- Links the ball that the user presses to the slider inside a toaster, through an upright slot 5 mm wide in the shell.
- Datum: the mouth of the slider's socket, on its axis; positive inward.
- Socket: 7.15 mm high, 2.15 mm wide, 18 mm deep, then free space to 29 mm. On one side a springy catch has a barb 0.65 mm proud and 2.2 mm high, from 18.9 to 21.5 mm.
- Ball: two halves cemented together round the arm, centre at -19.5 mm. Hollow 13.8 mm across; its neck has a slit 7.1 x 2.1 mm and ends at -7 mm.
- The hand presses down on the ball with up to 26 N. The ball must not pull off the arm.
- The arm is pushed in from outside once the shell is on, and must stop at the right depth.
- 120,000 a year; visible in the slot, damp kitchen air.

Socket and slit are both narrow and tall, which suits a flat blank stood on edge: 2 mm DC01 steel, 7 mm high. At the socket's mouth, 26 N x 19.5 mm bends a section of 16.3 mm³, which gives 31 MPa, so plain steel is ample. It is blanked in one outline, tumbled, and nickel plated against damp.

The outer end is a disc 13.5 mm across. Shut in the ball's hollow, it can't pass the 7.1 mm slit, so the ball holds by shape and not by the cement alone.

A shoulder 9 mm high stops against the socket's mouth and sets the depth. Further in, a window 3.2 x 2.6 mm takes the barb with a little play. The arm ends at 24 mm, beyond the window, and its corners are chamfered 1 mm to find the socket through the shell.

CAD program (OpenSCAD, mm):

```openscad
// Lever arm. x runs inward; the socket's mouth, from which the brief measures, is at x = 4.

$fn = 96;

PLAY = 0.3;
BALL_D = 17.4;
BALL_OUT = 15.5;
BALL_WALL = 1.8;
ARM_H = 7;
ARM_T = 2;
ARM_END = 28;
SOCKET_FROM = 4;
FINGER_TO = 25.5;
BARB_L = 2.6;
BARB_H = 2.2;

CHAMFER = 1;

// The outlines are drawn with x along the arm and y up; the part stands them up.

module arm() {
    polygon([
        [-BALL_OUT, -ARM_H / 2],
        [ARM_END - CHAMFER, -ARM_H / 2],
        [ARM_END, -ARM_H / 2 + CHAMFER],
        [ARM_END, ARM_H / 2 - CHAMFER],
        [ARM_END - CHAMFER, ARM_H / 2],
        [-BALL_OUT, ARM_H / 2]
    ]);
}

// shut in the ball
module disc() {
    translate([-BALL_OUT, 0])
        circle(r = BALL_D / 2 - BALL_WALL - 0.15);
}

// stops on the socket's mouth
module stop() {
    translate([SOCKET_FROM - 4 / 2, 0])
        square([4, ARM_H + 2], center = true);
}

// for the slider's barb
window_l = BARB_L + 2 * PLAY;
module window() {
    translate([FINGER_TO + 0.1 - window_l / 2, 0])
        square([window_l, BARB_H + 0.4], center = true);
}

rotate([90, 0, 0])
    linear_extrude(height = ARM_T, center = true)
        difference() {
            union() {
                arm();
                disc();
                stop();
            }
            window();
        }
```
